Behind one door of a transfer switch stand bars at 480 V. Design the guard that stops a 12 mm finger, lets staff look in and keeps warm air behind it. Sizes in mm: x from the bay's middle, heights from the floor.

- M6 threads in the frame's front plane: on 50 high rails at x ±280, heights 300 and 2237; on insulating nylon posts, 104 long, at ±308, 1194.
- Clear width between frame posts: 656.
- Hinges reach in to x 319 at heights 255-285, 995-1025 and 1970-2000.
- Door switch, 20 across, at -108, 2237.
- Latch pawl: sweeps in to x -265, heights 1012-1046. A separate pocket closes the space behind it.
- A baffle on the shut door stops 8 before the frame plane.
- Thermal cameras look through 62 mm ports at (243, 2078), (12, 2025), (-192, 2003), (-176, 1845), (243, 1670), (-102, 1482), (193, 1416).

Air 0 to 40 °C; 40 a year.

Staff must see the bars but not touch them, so the guard is one clear polycarbonate sheet, routed to shape. It insulates, and it is tougher at its notches than acrylic. At 6 mm thick it leaves 2 mm to the door's baffle.

The sheet is 654 x 1972 mm. That leaves 1 mm beside each post, so little warm air gets round it. The two insulating posts divide the 1937 mm between the rail screws into spans of 894 and 1043 mm.

Polycarbonate blocks thermal infrared, so there are five slots of 70 x 10 mm behind each port. At a pitch of 14 mm they span 66 mm, more than the port's 62, and a 12 mm finger can't enter.

The edge is notched only where something passes. The latch notch is 70 mm deep and 40 high, which clears the pawl also while the door is lifted off. The hinge notches leave 3 mm round each hinge. The six screw holes are 7 mm wide.

Four of the screw holes are upright slots, for the heat. Polycarbonate grows 0.058 mm per metre and kelvin more than steel: from 20 to 40 °C that is 2.2 mm over the 1937 mm between the rail screws, and round holes would give M6 screws only 1 mm. The rest would bow the sheet, which has 2 mm to the baffle, or strain it at its holes. So the two upper rail holes and the two at the insulating posts are slots of 7 x 12 mm, with their screws only snug. The two lower rail holes stay round and carry the sheet, as its 9 kg is too much for the long nylon posts. Its top then rises 2.2 mm, and the slots leave 3 mm each way, as do the notches at the hinges and the door switch. The sheet rests 0.5 mm low on its round holes, so it has 3.5 mm to rise: enough for the 3.4 mm at 50 °C, should the warm air behind heat it so far.

The model, in build123d:

```python
"""Stack guard. Clear sheet, slotted behind each infrared port and notched for latch, hinges and door switch. It fills the frame, to keep the warm air behind it.

x = 0 is the left side of the bay, 368 left of its middle; y = 0 is the frame's front plane, with the door toward -y; z = 0 is the floor.
"""

from build123d import *

SWITCH_W = 736
FRAME_TOP = 2262
POST_W = 40
RAIL_H = 50
HEAD_Z = FRAME_TOP - RAIL_H / 2
HINGE_ZS = (285, 1025, 2000)
HINGE_H = 30
HINGE_PIN_H = 22
LATCH_Z = 1017
PORTS = ((611, 2078, -10), (380, 2025, -10), (176, 2003, 27), (192, 1845, -10), (611, 1670, -10), (266, 1482, 27), (561, 1416, -10))  # x, z; the third number is not used here
PAWL_NOTCH = (44, 18 + HINGE_PIN_H)
STACK_Z = 1134
COVER_GAP = 1
STANDOFF_X = 308
STANDOFF_Z = 60
GUARD_W, GUARD_T, GUARD_SCREW, GUARD_RAIL_Z = SWITCH_W - 2 * (POST_W + COVER_GAP), 6, 280, 300
POCKET_L = 70
POCKET_R = 6
PAWL_Z = LATCH_Z + HINGE_PIN_H / 2
DOOR_SWITCH_X = 260
CUT = Mode.SUBTRACT


def plane_at(axis, at):
    return {"x": Plane.YZ.offset(at), "y": Plane.XZ.offset(-at), "z": Plane.XY.offset(at)}[axis]


def pull(sketch, axis, start, end, mode):
    extrude(sketch, amount=end - start, dir=tuple(float(axis == a) for a in "xyz"), mode=mode)


def pads(axis, start, end, size, at=((0, 0),), r=0, mode=Mode.ADD):
    with BuildSketch(plane_at(axis, start)) as sketch:
        with Locations(*at):
            if r:
                RectangleRounded(*size, r)
            else:
                Rectangle(*size)
    pull(sketch.sketch, axis, start, end, mode)


def windows(axis, start, end, size, at=((0, 0),), r=0):
    pads(axis, start, end, size, at, r, CUT)


def bosses(axis, start, end, d, at=((0, 0),), mode=Mode.ADD):
    with BuildSketch(plane_at(axis, start)) as sketch:
        with Locations(*at):
            Circle(d / 2)
    pull(sketch.sketch, axis, start, end, mode)


def holes(axis, start, end, d, at=((0, 0),)):
    bosses(axis, start, end, d, at, CUT)


def block(xs, ys, zs, mode=Mode.ADD):
    with Locations((sum(xs) / 2, sum(ys) / 2, sum(zs) / 2)):
        Box(abs(xs[1] - xs[0]), abs(ys[1] - ys[0]), abs(zs[1] - zs[0]), mode=mode)


def about(size, middle=0):
    return middle - size / 2, middle + size / 2


def grid(pitch, count, middle=(0, 0)):
    return [(middle[0] + (i - (count[0] - 1) / 2) * pitch[0], middle[1] + (j - (count[1] - 1) / 2) * pitch[1]) for i in range(count[0]) for j in range(count[1])]


def shifted(points, u, v):
    return [(u + a, v + b) for a, b in points]


def standoffs(middle=(0, 0)):
    return shifted([(x, STANDOFF_Z) for x in about(2 * STANDOFF_X)], *middle)


def guard_screws(x0):
    return [(x, z) for x in about(2 * GUARD_SCREW, x0) for z in (GUARD_RAIL_Z, HEAD_Z)] + standoffs((x0, STACK_Z))


x0, x1 = about(GUARD_W, SWITCH_W / 2)
with BuildPart() as guard:
    block((x0, x1), (-GUARD_T, 0), (GUARD_RAIL_Z - 20, HEAD_Z + 15))
    windows("y", -GUARD_T, 0, (70, 10), [p for x, z, _ in PORTS for p in grid((0, 14), (1, 5), (x, z))], 4)
    windows("y", -GUARD_T, 0, (2 * POCKET_L, PAWL_NOTCH[1]), [(x0, PAWL_Z)], POCKET_R)
    windows("y", -GUARD_T, 0, (22, HINGE_H + 6), [(x1, z - HINGE_H / 2) for z in HINGE_ZS], 6)
    windows("y", -GUARD_T, 0, (26, 56), [(DOOR_SWITCH_X, HEAD_Z + 15)], 6)
    holes("y", -GUARD_T, 0, 7, [(x, z) for x, z in guard_screws(SWITCH_W / 2) if z == GUARD_RAIL_Z])  # these carry the sheet
    windows("y", -GUARD_T, 0, (7, 12), [(x, z) for x, z in guard_screws(SWITCH_W / 2) if z > GUARD_RAIL_Z], 3)  # upright slots: it grows more than the steel

result = guard.part
```
